Datum: the robot arm's axis; x across, y to the rear.

- Joins the arm's round foot to a deck over a steel frame.
- Above: the foot, 205 across, with a 131 bore. Four M10 screws come down on a 180 circle at 45°. An 8 mm dowel at x 90 locates it.
- Below: a flat 10 mm aluminium deck. M8 bolts can pass through it into the frame only at x ±84, y -84 and at x ±111, y 43.
- The deck has two 8 mm dowel holes, at x 90 and x -90. The one at x 90 takes a dowel that runs through into the foot. The one at x -90 holds a pressed dowel that stands up 14 mm.
- Hole distances in separate pieces can differ by ±0.12 mm.
- Loads: 360 N m of tilt, 333 N m of twist.
- 60 a year.

The foot's bolt circle and the frame's bolts don't match, so a disc carries both patterns. It is turned from 6061 plate, then drilled, slotted, tapped and reamed.

The M8 bolts lie about 119 mm out, beyond the foot's edge at 102.5, and the disc needs 260 mm to enclose their heads. The heads sink 9 mm and end below the surface. Tilt puts about 360 / 0.127 / 2 = 1.4 kN on each bolt.

At 18 mm thick, the disc gives the foot's M10 screws up to 1.8 diameters of thread. A boss 3 mm high and 130.7 mm across centres the foot in its bore, with 0.15 mm of room each way. It needs that much because the foot also goes over the dowel at x = 90, whose distance from the centre can differ by 0.12 mm between foot and disc. A closer boss of 130.9 mm, with 0.05 mm each way, could jam by 0.07 mm.

Two round dowel holes would jam, since the spacing can differ by 0.12 mm. So the one at x = -90 is a slot, 10 x 8.05 mm, along the line of the dowels. It gives 1 mm of room each way along that line and still stops rotation.

The model, in CadQuery:

```python
"""Adapter."""

import cadquery as cq

CLEAR = {3: 3.4, 4: 4.5, 5: 5.5, 6: 6.6, 8: 9, 10: 11, 12: 13.5}
COUNTERBORE = {3: 6, 4: 8, 5: 10, 6: 11, 8: 14, 10: 18}
LEAD = 0.5  # lead-in chamfer
ARM_Y = 205
FOOT = dict(hollow=131, bolt=10, pcd=180)
ADAPTER = dict(d=260, t=18, boss=3, bolt=8, seat=9)
ARM_DOWEL = dict(d=8)  # the long one pins the adapter to the deck and clocks the foot; the short one is pressed into the deck, down to the arm rail
DOWEL_SLOT = dict(l=10, w=ARM_DOWEL["d"] + 0.05)  # in the adapter, along the line of the dowels: the short one clocks it by the flanks alone
CABINET = dict(side=263)
RAIL = dict(w=30)
ARM_RAIL_X = 84
RAIL_Y = CABINET["side"] - RAIL["w"] / 2
ADAPTER_BOLTS = [(x * s, y) for x, y in ((ARM_RAIL_X, -ARM_RAIL_X), (111, RAIL_Y - ARM_Y)) for s in (-1, 1)]
ARM_DOWELS = [(side * FOOT["pcd"] / 2, 0) for side in (1, -1)]

boss = (FOOT["hollow"] - 0.3) / 2  # room for the foot's dowel to stand 0.12 off

adapter = (
    cq.Workplane("XY")
    .circle(ADAPTER["d"] / 2)
    .extrude(ADAPTER["t"])
    .edges("<Z")
    .chamfer(LEAD)
    .edges(">Z")
    .chamfer(1)
)
adapter = adapter.union(
    cq.Workplane("XY")
    .circle(boss)
    .extrude(ADAPTER["t"] + ADAPTER["boss"])
    .edges(">Z")
    .chamfer(LEAD)
)

top = cq.Workplane("XY", origin=(0, 0, ADAPTER["t"]))
adapter = adapter.copyWorkplane(top).polarArray(FOOT["pcd"] / 2, 45, 360, 4).hole(FOOT["bolt"])
adapter = adapter.copyWorkplane(top).pushPoints(ARM_DOWELS[:1]).hole(ARM_DOWEL["d"])
adapter = (
    adapter.copyWorkplane(top)
    .pushPoints(ARM_DOWELS[1:])
    .slot2D(DOWEL_SLOT["l"], DOWEL_SLOT["w"])
    .cutBlind(-ADAPTER["t"])
)
adapter = (
    adapter.copyWorkplane(top)
    .pushPoints(ADAPTER_BOLTS)
    .cboreHole(CLEAR[ADAPTER["bolt"]], COUNTERBORE[ADAPTER["bolt"]], ADAPTER["t"] - ADAPTER["seat"])
)

result = adapter
```
